In an airway trainer, this link joins head to shoulders and guides a sliding throat. From the head pivot, the neck pivot lies 119 mm toward the chest and 6 mm lower; both have 10 mm square shafts between lugs 14.5 mm apart. It must stop the head at 47° back and 15° forward against a skull wall 17 mm crownward of the head pivot, and the neck over 20° between bracket faces 9 mm above and 14.8 mm below the neck pivot, 33 mm chestward of it. The throat's carriage, 35 mm long and 28.4 mm wide inside, hooks under a 3 mm edge and travels 72 mm on a line 16 mm above the head pivot at 105 mm chestward, falling 5° that way; its chest end stops 124 mm chestward of that pivot, its hooks stand 15 mm apart, and a 9 mm stud head hangs 3.3 mm below the guide's top. A 150 N pull puts about 20 N m on the neck's stop. Yearly need: 2,000.

One moulding can combine beam, guide and stops, so nothing needs adjusting. Glass-filled nylon carries the stop load: 20 N m on the tail's 33 mm arm is about 600 N. At the hub the tail is an I-section 12 mm high, and sees about 60 MPa. The gate is at the tail so that the fibres run along it.

The bone is 14 mm thick, which leaves 0.25 mm to each lug. Square holes of 10.1 mm take the shafts. Two rounded horns meet the skull's wall, one for each end of the tilt.

The rail is a flange 28 mm wide and 3 mm thick. A 9.6 mm groove lets the stud's head pass. Ears at the chest end stop the carriage, and a screw boss carries the stop at the other end. Pockets from both sides leave ribs and a 3 mm web, so the section cools evenly. The mould parts on the middle plane, and a slide forms the groove.

The part in FreeCAD (millimetres):

```python
"""Neck bone. Four vertebrae in one ribbed beam, with the throat's rail on its front; horns and a tail are the stops of its two hinges.

x runs from the middle plane, y toward the chest and z up; the head pivot is at y = 245, z = 92. The slider is the throat's carriage."""

import math
import FreeCAD as App
import Part
from FreeCAD import Vector

SIDES = (-1, 1)
PILOT = 2.8
BOSS_D = 7.5
BEND = (364, 86)
TILT, TILT_BACK, TILT_FORWARD = (245, 92), 47, 15  # the head rolls back on the board and lifts the neck by 0.42 of its tilt; at the end it lies 27 degrees back
BONE_HALF, BONE_WALL, HUB_R = 7, 2.6, 9
TAIL_L, TAIL_RISE, TAIL_R, HORN_L, HORN_R = 34, 3, 6, 21, 6
VERTEBRAE = [282, 303, 324, 345]
TORQUE_SQUARE = 10
TORQUE_PLAY = 0.1
RAIL_LEAN, RAIL_HALF, RAIL_T, RAIL_PLAY, RAIL_GROOVE = 5, 14, 3, 0.2, (9.6, 6.8)  # the groove passes the stud's head: its width, and its floor's depth below the slider's top
THROAT_BACK, THROAT_RUN = 12, 60  # toward the chest and toward the crown
SLIDER_T = 2.8
SLIDER_ENDS = (-28, 7)
RAIL_SCREW = (SLIDER_ENDS[0] - THROAT_RUN - 3.05, -10)  # its head is the stop toward the crown
SKULL_BACK_Y = 228
AIRWAY_Y = 230
AIRWAY_Z = 119
STUD_Y = 120
STUD_Z = -7.7
IN_HEAD = App.Placement(Vector(0, AIRWAY_Y, AIRWAY_Z), App.Rotation())
RAIL = IN_HEAD * App.Placement(Vector(0, STUD_Y, STUD_Z), App.Rotation(Vector(1, 0, 0), -RAIL_LEAN))  # in the neck; z = 0 is the slider's top


def across(y):
    """The plane at y, drawn in (x, z); it looks toward the crown."""
    return App.Placement(Vector(0, y, 0), App.Rotation(Vector(1, 0, 0), 90))


def along(x):
    """The plane at x, drawn in (y, z); it looks toward +x."""
    return App.Placement(Vector(x, 0, 0), App.Rotation(Vector(1, 1, 1), 120))


def outline(corners, inset=0):
    """A wire from corners (u, v) or (u, v, radius); an inset needs them counterclockwise."""
    arcs, ends = [], []
    for before, here, after in zip(corners[-1:] + corners[:-1], corners, corners[1:] + corners[:1]):
        p = Vector(*here[:2])
        a, b = (Vector(*before[:2]) - p).normalize(), (Vector(*after[:2]) - p).normalize()
        radius, half = here[2] if len(here) > 2 else 0, a.getAngle(b) / 2
        if inset:
            n, m = Vector(a.y, -a.x), Vector(-b.y, b.x)  # the inward normals of the two sides
            p = p + (n + m) * (inset / (1 + n.dot(m)))
            if radius:
                radius += inset if a.cross(b).z > 0 else -inset  # a hollow corner grows
        reach = radius / math.tan(half)
        ends.append((p + a * reach, p + b * reach))
        middle = p + (a + b).normalize() * (radius / math.sin(half) - radius) if radius else None
        arcs.append(Part.Arc(ends[-1][0], middle, ends[-1][1]).toShape() if radius else None)
    edges = []
    for arc, a, b in zip(arcs, ends, ends[1:] + ends[:1]):
        if arc is not None:
            edges.append(arc)
        if (a[1] - b[0]).Length > 1e-6:
            edges.append(Part.LineSegment(a[1], b[0]).toShape())
    return Part.Wire(edges)


def both_sides(corners):
    """The corners of a symmetric outline from those of its +u half."""
    return [*corners, *((-c[0], *c[1:]) for c in reversed(corners) if c[0])]


def prism(corners, plane, height, draft=0):
    base = outline(corners)
    if draft:
        end = outline(corners, abs(height) * slope(draft)).translated(Vector(0, 0, height))
        solid = Part.makeLoft([base, end], True, True)
    else:
        solid = Part.Face(base).extrude(Vector(0, 0, height))
    return solid.transformed(plane.toMatrix())


def slot(start, end, radius, x):
    """A slot's wire at x, between the middles of its two round ends."""
    a, b = Vector(x, *start), Vector(x, *end)
    way = (b - a).normalize() * radius
    side = Vector(1, 0, 0).cross(way)
    return Part.Wire([
        Part.Arc(a + side, a - way, a - side).toShape(),
        Part.LineSegment(a - side, b - side).toShape(),
        Part.Arc(b - side, b + way, b + side).toShape(),
        Part.LineSegment(b + side, a + side).toShape(),
    ])


def bar(start, end, radius, x, length, draft):
    """A slot drawn at x and extruded along x; with draft it narrows toward its end."""
    return Part.makeLoft([slot(start, end, radius, x), slot(start, end, radius - abs(length) * slope(draft), x + length)], True, True)


def rod(start, way, length, d, draft):
    """A round bar from a point along a way; with draft it narrows toward its end."""
    return Part.makeCone(d / 2, d / 2 - length * slope(draft), length, Vector(*start), Vector(*way))


def polar(centre, radius, angle):
    return centre[0] + radius * math.cos(math.radians(angle)), centre[1] + radius * math.sin(math.radians(angle))


def slope(degrees):
    return math.tan(math.radians(degrees))


def tail(bend):
    """Middle of the bone's tail at this bend of the neck."""
    return polar(BEND, math.hypot(TAIL_L, TAIL_RISE), math.degrees(math.atan2(TAIL_RISE, TAIL_L)) - bend)


def horn(tilt):
    """Middle of the bone's horn that meets the skull's rear wall at this tilt."""
    meets = math.degrees(math.acos((TILT[0] - SKULL_BACK_Y - HORN_R) / HORN_L))
    return polar(TILT, HORN_L, 180 + math.copysign(meets, tilt) + tilt)


def bone_z(y):
    return TILT[1] + (BEND[1] - TILT[1]) * (y - TILT[0]) / (BEND[0] - TILT[0])


RAIL_TOP = -SLIDER_T - RAIL_PLAY
RAIL_ENDS = (RAIL_SCREW[0] - 5, SLIDER_ENDS[1] + THROAT_BACK + 3)


def on_rail(y, z):
    """A point of the rail's side view, as (y, z) in the neck."""
    p = RAIL.multVec(Vector(0, y, z))
    return p.y, p.z


def rail_groove(height=10):
    """It widens toward the top."""
    (width, depth), (first, last) = RAIL_GROOVE, RAIL_ENDS
    groove = prism(both_sides([(width / 2, -depth), (width / 2 + height * slope(0.7), height - depth)]), across(last + 15), last - first + 22)
    return groove.transformed(RAIL.toMatrix())


def square(side, corner):
    return both_sides([(side / 2, way * side / 2, corner) for way in SIDES])


pitch, (first, last) = VERTEBRAE[1] - VERTEBRAE[0], RAIL_ENDS
waists = [y - pitch / 2 for y in VERTEBRAE]


def beam(inset, top):
    edge = [(TILT[0], HUB_R - 0.2, 0), *(c for waist, y in zip(waists, VERTEBRAE) for c in ((waist, 10, 8), (y, 14, 8))), (BEND[0] - 8, 9.5, 8), (BEND[0], HUB_R - 0.2, 0)]
    (y0, z0), (y1, z1) = on_rail(first + inset, top), on_rail(last - inset, top)
    return [*((y, bone_z(y) - h + inset, r) for y, h, r in edge), (y1, BEND[1]), (y1, z1), (y0, z0), (y0, TILT[1] + 2)]


arms = [(BEND, tail(0), TAIL_R), *((TILT, horn(tilt), HORN_R) for tilt in (TILT_BACK, -TILT_FORWARD))]  # the tail and the two horns
screw = on_rail(*RAIL_SCREW)

# the pockets leave the hubs, the screw's boss and a rib at each waist
depth = BONE_HALF - 1.5
pockets = [prism(beam(BONE_WALL + 0.1, -RAIL_GROOVE[1] - BONE_WALL), along(BONE_HALF), -depth, 1)]
pockets += [bar(pivot, tip, radius - BONE_WALL, BONE_HALF, -depth, 1) for pivot, tip, radius in arms]
kept = [rod((BONE_HALF, *pivot), (-1, 0, 0), depth, 2 * (HUB_R + 0.1), -1) for pivot in (TILT, BEND)]
kept.append(rod((BONE_HALF, *screw), (-1, 0, 0), depth, BOSS_D + 0.2, -1))
for y in waists:
    z = bone_z(y)
    kept.append(prism([(y - 1, z - 30), (y + 1, z - 30), (y + 1, z + 30), (y - 1, z + 30)], along(BONE_HALF), -depth, -1))
pockets = [pocket.cut(kept) for pocket in pockets]

low, stop = RAIL_TOP - RAIL_T, SLIDER_ENDS[1] + THROAT_BACK
flange = prism([(first - 0.5, RAIL_TOP), (first - 0.5, low), (last + 0.5, low), (last + 0.5, RAIL_TOP)], along(0), RAIL_HALF + SLIDER_T, 0.6)
beside = prism([(RAIL_HALF, first - 2), (RAIL_HALF, stop), (30, stop + 0.2), (30, first - 2)], App.Placement(Vector(0, 0, -10), App.Rotation()), 10)
flange = flange.cut(beside).transformed(RAIL.toMatrix())  # an ear is the stop toward the chest

bone = prism(beam(0, RAIL_TOP - 1), along(0), BONE_HALF - 0.3, 1)
bone = bone.multiFuse([rod((0, *pivot), (1, 0, 0), BONE_HALF, 2 * HUB_R, 1) for pivot in (TILT, BEND)])
bone = bone.multiFuse([bar(pivot, tip, radius, 0, BONE_HALF - 1, 1) for pivot, tip, radius in arms])
bone = bone.fuse(flange)
bone = bone.fuse(rod((0, *screw), (1, 0, 0), BONE_HALF, BOSS_D, 1)).removeSplitter()
bone = bone.cut(rail_groove())
for pocket in pockets:
    bone = bone.cut(pocket)
bone = bone.cut(rod((BONE_HALF, *screw), (-1, 0, 0), BONE_HALF, PILOT + 0.1, 0.55))
for pivot in (TILT, BEND):
    bone = bone.cut(prism(square(TORQUE_SQUARE + TORQUE_PLAY, 1.4), along(0), BONE_HALF).translated(Vector(0, *pivot)))

result = bone.fuse(bone.mirror(Vector(0, 0, 0), Vector(1, 0, 0))).removeSplitter()
Part.show(result)
```
